A blue light strip wraps round the corners of a warehouse robot to show people where it is and what it is doing. This part is the lit window at two of the four corners; 200 are needed a year.

- It fills an opening in a 3 mm cover, flush outside. The opening is 18.5 mm high and open along its lower edge.
- The cover turns 90° with an outside radius of 50 mm. From the point where its two faces would meet, the opening's lower edge runs 178.5 mm along the left face, seen from outside, and 161.5 mm along the right. The other two corners take the mirror image. Both ends slant, so the top is 8 mm shorter at each end.
- Behind the cover lies a sheet with an 11 mm slot at mid-height, in which a 10 mm COB LED strip sits, its chips close together under one coat, right behind the window. The slot ends 162 and 145 mm from the same point.
- Single LEDs should not show, and no screws may be seen.
- Indoor use, with occasional knocks and wiping.

Opal acrylic spreads the light, wipes clean and softens with heat, so a flat strip can be cut and bent once over a former. At this volume that needs no injection mould.

The strip is 3 mm thick to lie flush with the cover, and 18 mm high, which leaves 0.5 mm at the top. Its lower edge lines up with the cover's. The ends follow the opening's slant with 0.5 mm of play, so the strip can be set in without forcing.

The bend has the cover's 50 mm outside radius. Its straight legs are 128 and 111 mm long at the lower edge.

There are no holes. The strip covers the 11 mm LED slot with 3.5 mm to spare above and below, and with 8 to 16 mm at the ends. Clear tape on this border bonds it to the sheet behind, and nothing shows from outside.

The part in CadQuery (millimetres):

```python
"""Diffuser A, drawn in its place on the robot, with z up and the origin on the floor under the robot's middle.

The cover's two faces would meet at x = 452, y = 677, and the strip's lower edge lies at z = 68.
The cover follows the outline of the robot's flat top, the deck, 3 mm inside it.
"""

import cadquery as cq

LENGTH = 1360
WIDTH = 910
CORNER_R = 53  # of the deck's outline
DECK_LIP = 3
BAND_LOW = 68
COVER_T = 3
LIGHT_H = 18
LIGHT_SIDE = 499
LIGHT_END = 291
LIGHT_SLANT = 8

SKIN_X, SKIN_Y = WIDTH / 2 - DECK_LIP, LENGTH / 2 - DECK_LIP  # the covers' outer face round the rear left corner
BEND_X, BEND_Y = WIDTH / 2 - CORNER_R, LENGTH / 2 - CORNER_R  # the middle of the corner's bend


def light_zone():
    """The room of a corner's light strip: a block whose two ends lean."""
    low, high = BAND_LOW - 1, BAND_LOW + LIGHT_H

    def lean(start, z):
        return start + LIGHT_SLANT * (z - BAND_LOW) / LIGHT_H

    def block(plane, start):
        return (
            cq.Workplane(plane)
            .polyline([(lean(start, low), low), (LENGTH, low), (LENGTH, high), (lean(start, high), high)])
            .close()
            .extrude(LENGTH, both=True)
        )

    return block("XZ", LIGHT_END).intersect(block("YZ", LIGHT_SIDE))


def make_diffuser_a():
    return (
        cq.Workplane("XY", origin=(0, 0, BAND_LOW))
        .moveTo(LIGHT_END, SKIN_Y)
        .lineTo(BEND_X, SKIN_Y)
        .tangentArcPoint((SKIN_X, BEND_Y), relative=False)
        .lineTo(SKIN_X, LIGHT_SIDE)
        .lineTo(SKIN_X - COVER_T, LIGHT_SIDE)
        .lineTo(SKIN_X - COVER_T, BEND_Y)
        .tangentArcPoint((BEND_X, SKIN_Y - COVER_T), relative=False)
        .lineTo(LIGHT_END, SKIN_Y - COVER_T)
        .close()
        .extrude(LIGHT_H)
        .intersect(light_zone())
    )


result = make_diffuser_a()
```
